A walking toy's last gear drives the crankshaft through an overload clutch. The gear must run free on the 3 mm shaft, and turn it only through the clutch.

Positions are along the shaft, from the toy's middle:
- The driving pinion has 8 teeth, module 0.5, shift +0.35; it covers 1.3 to 6.8, with its axis 11 mm away. Ratio 4.5.
- A wheel beside the pinion blocks anything wider than 5 mm beyond 6.8.
- The clutch dog is fixed to the shaft. Its disc, 13 across, lies from 3.7 to 5.1. Six radial V teeth with 45° flanks stand 0.7 proud toward the middle, 2 wide at the base, between radii 3.9 and 6.3.
- A spring, 4.6 outside, stands on a collar at -5.8. It needs 4.8 mm of length to press with 3.2 N.

The clutch slips at 35 mN m, when the gear must slide back 0.6 mm. 300,000 a year.

The ratio gives 36 teeth, shifted by -0.35 to suit the pinion. The teeth are 3.6 wide; at 35 mN m they carry 35 / 9 = 3.9 N.

The dog's disc lies in the same length of shaft as the teeth, so the gear swallows it. A pocket 13.8 across and 2 deep leaves 1.3 mm of ring under the tooth roots. Six V grooves in its floor, 1.8 wide and 0.7 deep, take the dog's teeth. Being a little narrower than the teeth, they seat on their flanks and keep disc and floor 0.1 mm apart. The floor is 1.6 thick, and 0.9 under the grooves.

A hub runs on to 6.6 mm. It brings the spring to its 4.8 mm, and gives the 3.15 bore a length of 4.6 mm, so that the gear slides back without tilting. Moulded acetal slips well on the steel shaft, and the mould forms teeth, pocket and grooves at once.

CAD program (CadQuery, mm):

```python
"""Output gear. It runs free on the shaft; the grooves in its pocket take the dog's teeth.

Z = 0 is the pocket's open face, 5.6 from the toy's middle; Z runs toward the middle.
"""

import math
import cadquery as cq

SNUG = 0.1
MODULE, SHIFT, BACKLASH = 0.5, 0.35, 0.1
OUTPUT_TEETH = 36
SHAFT_D = 3
OUTPUT_W = 3.6
OUTPUT_L = 6.6
DOG_D = 13
DOG_POCKET = 2
DOG_TEETH, DOG_TOOTH_W, DOG_LIFT, DOG_ROOT = 6, 2, 0.6, 3.9


def polar(length, angle):
    return (length * math.cos(math.radians(angle)), length * math.sin(math.radians(angle)))


def gear_outline(teeth, shift):
    """Involute teeth of 20 degrees, one of them centred on +X."""
    alpha = math.radians(20)
    pitch = MODULE * teeth / 2
    base, root, tip = pitch * math.cos(alpha), pitch + MODULE * (shift - 1.25), pitch + MODULE * (shift + (0.85 if shift > 0 else 1))
    thick = MODULE * (math.pi / 2 + 2 * shift * math.tan(alpha)) - BACKLASH / 2

    def half(r):
        a = math.acos(min(base / r, 1))
        return math.degrees(thick / (2 * pitch) + math.tan(alpha) - alpha - math.tan(a) + a)

    start = max(root, base)
    middle = (start + tip) / 2
    outline = cq.Workplane("XY").moveTo(*polar(root, half(start) - 360 / teeth))
    for k in range(teeth):
        mid = 360 * k / teeth
        outline = outline.lineTo(*polar(root, mid - half(start)))
        if start > root:
            outline = outline.lineTo(*polar(start, mid - half(start)))
        outline = (
            outline.threePointArc(polar(middle, mid - half(middle)), polar(tip, mid - half(tip)))
            .lineTo(*polar(tip, mid + half(tip)))
            .threePointArc(polar(middle, mid + half(middle)), polar(start, mid + half(start)))
        )
        if start > root:
            outline = outline.lineTo(*polar(root, mid + half(start)))
    return outline.close()


def bore(d, length, lead=0.2):
    """A hole along Z from 0, with a lead-in at each end."""
    r = d / 2
    return (
        cq.Workplane("XZ")
        .polyline([(0, 0), (r + lead, 0), (r, lead), (r, length - lead), (r + lead, length), (0, length)])
        .close()
        .revolve(360, (0, 0), (0, 1))
    )


def dog_teeth(z, width, height, r0, r1):
    """Radial V teeth with flanks of 45 degrees, which rise from z between those radii."""
    tooth = (
        cq.Workplane("YZ")
        .polyline([(-width / 2, z), (width / 2, z), (width / 2 - height, z + height), (height - width / 2, z + height)])
        .close()
        .extrude(r1 - r0)
        .val()
    )
    return cq.Workplane("XY").polarArray(r0, 0, 360, DOG_TEETH).eachpoint(lambda loc: tooth.moved(loc))


hub = cq.Workplane(obj=cq.Solid.makeCone(2.9, 2.7, OUTPUT_L))
pocket = cq.Workplane("XY").circle(DOG_D / 2 + 0.4).extrude(DOG_POCKET, taper=3)

result = (
    gear_outline(OUTPUT_TEETH, -SHIFT)
    .extrude(OUTPUT_W)
    .union(hub)
    .cut(pocket)
    .cut(dog_teeth(DOG_POCKET, DOG_TOOTH_W - 2 * SNUG, DOG_LIFT + SNUG, DOG_ROOT - 0.3, DOG_D / 2 + SNUG))
    .cut(bore(SHAFT_D + 0.15, OUTPUT_L - DOG_POCKET).translate((0, 0, DOG_POCKET)))
)
```
